Paper cups and lids wait in upright tubes above their dispensers, and staff fill these in place through an opening in the side. We want a cover for that opening which a hand can move aside, and through which the stock can be seen. Four per kiosk, 600 a year.

Datum: the top of the dispenser's case, where the cover stands. The tube is 100 mm outside and ends at 504 mm. From 44 mm up to its top it is cut away flat, 16 mm from the axis. Near the top, at 494 mm, a steel stay has a 107 mm hole round tube and cover, open on the filling side; the roof is at 582. Cups are 80 mm across the rim.

It carries no load but its own weight. It is touched daily and wiped clean.

A second tube round the first does all of it. It turns on the tube, needs no hinge, and is wiped where it stands. Clear polycarbonate shows the stock and stands being knocked. It is sawn from stock tube and its mouth is routed, so it needs no tool.

With 105 mm outside and a 2 mm wall it has half a millimetre of play round the tube, and 1 mm in the stay's hole. It is 504 mm high, level with the tube's top.

The mouth starts at 44 mm like the tube's, but is cut 24 mm from the axis instead of 16. That leaves 89 mm for an 80 mm cup. Turned by half, the remaining wall covers the tube's opening and laps it by some 46 degrees on each side.

CAD program (FreeCAD, mm):

```python
"""Stack sleeve."""

import FreeCAD as App
import Part
from FreeCAD import Vector

PLATE = 2
STACK_H = 520
SOCKET = 14
STACK_SILL = 60
SLEEVE_D, SLEEVE_WALL, SLEEVE_MOUTH = 105, 2, 24  # a clear sleeve turns on the tube and shuts it

SLEEVE_H, SLEEVE_SILL = STACK_H - SOCKET - PLATE, STACK_SILL - SOCKET - PLATE


def make_stack_sleeve():
    sleeve = Part.makeCylinder(SLEEVE_D / 2, SLEEVE_H)
    bore = Part.makeCylinder(SLEEVE_D / 2 - SLEEVE_WALL, SLEEVE_H)
    mouth = Part.makeBox(SLEEVE_D - SLEEVE_MOUTH, 2 * SLEEVE_D, SLEEVE_H - SLEEVE_SILL,
                         Vector(-SLEEVE_D, -SLEEVE_D, SLEEVE_SILL))
    return sleeve.cut(bore).cut(mouth)


result = make_stack_sleeve()
Part.show(result)
```
